- Job: surround four propellers on an indoor quadcopter of 30.6 g, and carry its camera and video transmitter. It meets walls and furniture, and owners replace it themselves.
- Datum: centre of the underside, z up, camera looking along -y.
- Propellers: 40 mm across, axes 23 mm from both centre lines, tips running at z = 0.9 to 2.4. The guard must lift off over them.
- Posts below: four, 4.4 mm across, 16.8 mm out along the centre lines, for M2 screws from above.
- Camera: 14 mm square board, its front face centred at (0, -5.3, 11.8), looking 13° up. In front of it are an 8.6 mm square foot, 1.8 deep, and an 8 mm barrel ending at 5.9. A 9.5 mm lens head screws in afterwards. The camera must come out unharmed.
- Transmitter: 13 x 14.4 mm, centred at y = 3.6, on 1.6 mm tape, underside at z = 3.2. It runs hot and needs air below.
- A 4 x 2.2 mm plug on its wires must pass up through the middle.
- Quantity: 300 yearly.

I make the guard as one flat ASA print, so the beads run round the rings and the camera fork stands up from them. ASA is light and stands the transmitter's heat.

The 46 mm rotor pitch leaves room for 42.8 mm bores with 1.5 mm walls, and a tip gap of about 1.5 mm. Taken as a free ring, the 2.4 mm high section closes that gap at about 1.2 N and 0.5% strain. A harder knock reaches the blades. Neighbouring rings are joined by a web out to 26 mm from the centre and by 1.5 mm bridges at 36.5 mm.

The fork is open above and has an 8.4 mm bore, 0.2 mm clear of the barrel for a rubbery glue that peels. The camera enters from behind, because its board and foot are wider than the bore, and the lens follows from the front.

Two rails, 3 x 1.6 mm, cross the open centre ring. They put the taped transmitter at its height with air beneath, and the 5 mm between them passes the plug.

The part in FreeCAD (millimetres):

```python
"""Guard. Four rings in one flat piece, with bridges, a centre ring, the transmitter's rails and the camera's fork."""

import math

import FreeCAD as App
import Part
from FreeCAD import Vector

MOTOR_OFFSET = 23  # each shaft from both centre lines
POST_R = 16.8  # the four guard screws from the centre
CELL_ROOM = 6.9  # between the holder's floor and the frame, so that a swollen cell isn't squeezed
HOLDER_WALL = 0.9
FRAME_Z = HOLDER_WALL + CELL_ROOM
FRAME_T = 2
FRAME_TOP = FRAME_Z + FRAME_T
POST_H = 9.4
M2_CLEAR = 2.2
GUARD_Z = FRAME_TOP + POST_H
GUARD_T = 2.4
GUARD_TOP = GUARD_Z + GUARD_T
RING_BORE = 42.8
RING_WALL = 1.5  # in a knock the ring bends, as far as the blades' tips, and springs back
WEB_END = 26  # neighbouring rings are one up to here
BRIDGE_R, BRIDGE_W = 36.5, 1.5
BRIDGE_BLEND, BRIDGE_NOOK = 5, 0.5
CENTRE_BORE = 17.6
VENT_BASE, VENT_TIP, VENT_W = 11.1, 14.9, 5.4  # the four three-cornered windows
FORK_D, FORK_W = 22, 15.4
FORK_H = 11.8
FORK_BACK = -6.2  # where the fork's wall ends
FORK_THROAT = 6.4
FORK_PLAY = 0.2  # round the lens holder, for a rubbery glue that peels off when the guard is changed
RAIL_W, RAIL_T, RAIL_PITCH = 3, 1.6, 8  # two rails across the centre ring carry the transmitter
BOARD_T = 0.8
CAMERA_AT, CAMERA_TILT = Vector(0, -5.3, GUARD_TOP + 9.4), 13
CAMERA_SIDE = 14
MOUNT_SIDE, MOUNT_H = 8.6, 1.8
BARREL_D = 8
LENS_FRONT = 8.8
CAMERA = App.Placement(CAMERA_AT, App.Rotation(Vector(1, 0, 0), 90 - CAMERA_TILT))

ORIGIN, UP = Vector(0, 0, 0), Vector(0, 0, 1)
ring_r = RING_BORE / 2 + RING_WALL
ring_at = Vector(MOTOR_OFFSET, MOTOR_OFFSET, 0)
camera = App.Placement(Vector(0, 0, -GUARD_Z), App.Rotation()) * CAMERA


def short_arc(centre, start, end):
    """The shorter arc round centre from start to end."""
    middle = (start - centre) + (end - centre)
    middle.normalize()
    return Part.Arc(start, centre + middle * (start - centre).Length, end).toShape()


def blend(side, radius):
    """Fillet between a bridge and its ring: the end on the bridge, the end on the ring, and the arc.

    side is 1 for the bridge's outer face and -1 for its inner face.
    """
    face_x = BRIDGE_R + side * BRIDGE_W / 2
    x = face_x + side * radius
    y = MOTOR_OFFSET - math.sqrt((ring_r + radius) ** 2 - (x - MOTOR_OFFSET) ** 2)
    centre = Vector(x, y, 0)
    on_bridge = Vector(face_x, y, 0)
    on_ring = ring_at + (centre - ring_at) * (ring_r / (ring_r + radius))
    return on_bridge, on_ring, short_arc(centre, on_bridge, on_ring)


def prism(edges, height):
    return Part.Face(Part.Wire(edges)).extrude(Vector(0, 0, height))


def four(shape):
    return [shape.rotated(ORIGIN, UP, 90 * k) for k in range(4)]


# outline: a bridge's outer face, its blend, the ring and the next bridge's blend, four times
on_bridge, on_ring, fillet = blend(1, BRIDGE_BLEND)
corner = ring_at + Vector(1, 1, 0) * (ring_r / math.sqrt(2))
quarter = [
    Part.LineSegment(Vector(on_bridge.x, -on_bridge.y, 0), on_bridge).toShape(),
    fillet,
    Part.Arc(on_ring, corner, Vector(on_ring.y, on_ring.x, 0)).toShape(),
    fillet.mirror(ORIGIN, Vector(1, -1, 0)),
]
outline = [edge.rotated(ORIGIN, UP, 90 * k) for k in range(4) for edge in quarter]
guard = prism(outline, GUARD_T)

# gap between neighbouring rings, from the web to the bridge
on_bridge, on_ring, fillet = blend(-1, BRIDGE_NOOK)
ring_d = ring_at.Length
web_angle = math.pi / 4 - math.acos((WEB_END**2 + ring_d**2 - ring_r**2) / (2 * WEB_END * ring_d))
web = Vector(WEB_END * math.cos(web_angle), WEB_END * math.sin(web_angle), 0)
flank = short_arc(ring_at, web, on_ring)
gap = prism(
    [
        Part.Arc(Vector(web.x, -web.y, 0), Vector(WEB_END, 0, 0), web).toShape(),
        flank,
        fillet,
        Part.LineSegment(on_bridge, Vector(on_bridge.x, -on_bridge.y, 0)).toShape(),
        fillet.mirror(ORIGIN, Vector(0, 1, 0)),
        flank.mirror(ORIGIN, Vector(0, 1, 0)),
    ],
    GUARD_T,
)

ring_bore = Part.makeCylinder(RING_BORE / 2, GUARD_T, ring_at)
vent = Part.Face(
    Part.makePolygon(
        [
            Vector(VENT_BASE, -VENT_W / 2, 0),
            Vector(VENT_TIP, 0, 0),
            Vector(VENT_BASE, VENT_W / 2, 0),
            Vector(VENT_BASE, -VENT_W / 2, 0),
        ]
    )
).extrude(Vector(0, 0, GUARD_T))
centre_bore = Part.makeCylinder(CENTRE_BORE / 2, GUARD_T)
screw_hole = Part.makeCylinder(M2_CLEAR / 2, GUARD_T, Vector(POST_R, 0, 0))
guard = guard.cut(four(gap) + four(ring_bore) + four(vent) + [centre_bore] + four(screw_hole))

rails = [
    Part.makeBox(RAIL_W, CENTRE_BORE, RAIL_T, Vector(x - RAIL_W / 2, -CENTRE_BORE / 2, 0))
    for x in (-RAIL_PITCH / 2, RAIL_PITCH / 2)
]

fork = Part.makeCylinder(FORK_D / 2, FORK_H, Vector(0, 0, GUARD_T))
fork = fork.cut(Part.makeCylinder(CENTRE_BORE / 2, FORK_H, Vector(0, 0, GUARD_T)))
fork = fork.common(Part.makeBox(FORK_W, FORK_D, FORK_H, Vector(-FORK_W / 2, FORK_BACK - FORK_D, GUARD_T)))
guard = guard.multiFuse(rails + [fork]).removeSplitter()

barrel = Part.makeCylinder(BARREL_D / 2 + FORK_PLAY, LENS_FRONT)
throat = Part.makeBox(FORK_THROAT, CAMERA_SIDE, LENS_FRONT, Vector(-FORK_THROAT / 2, 0, 0))
# seats for the lens holder's foot and the board's lower corners
foot_side = MOUNT_SIDE + 2 * FORK_PLAY
foot = Part.makeBox(foot_side, foot_side, 2 * MOUNT_H, Vector(-foot_side / 2, -foot_side / 2, -MOUNT_H))
board_side = CAMERA_SIDE + 2 * FORK_PLAY
board_t = BOARD_T + FORK_PLAY
board = Part.makeBox(FORK_D, board_side, 2 * board_t, Vector(-FORK_D / 2, -board_side / 2, -board_t))
for seat in (barrel, throat, foot, board):
    guard = guard.cut(seat.transformed(camera.toMatrix()))

result = guard.removeSplitter()
Part.show(result)
```
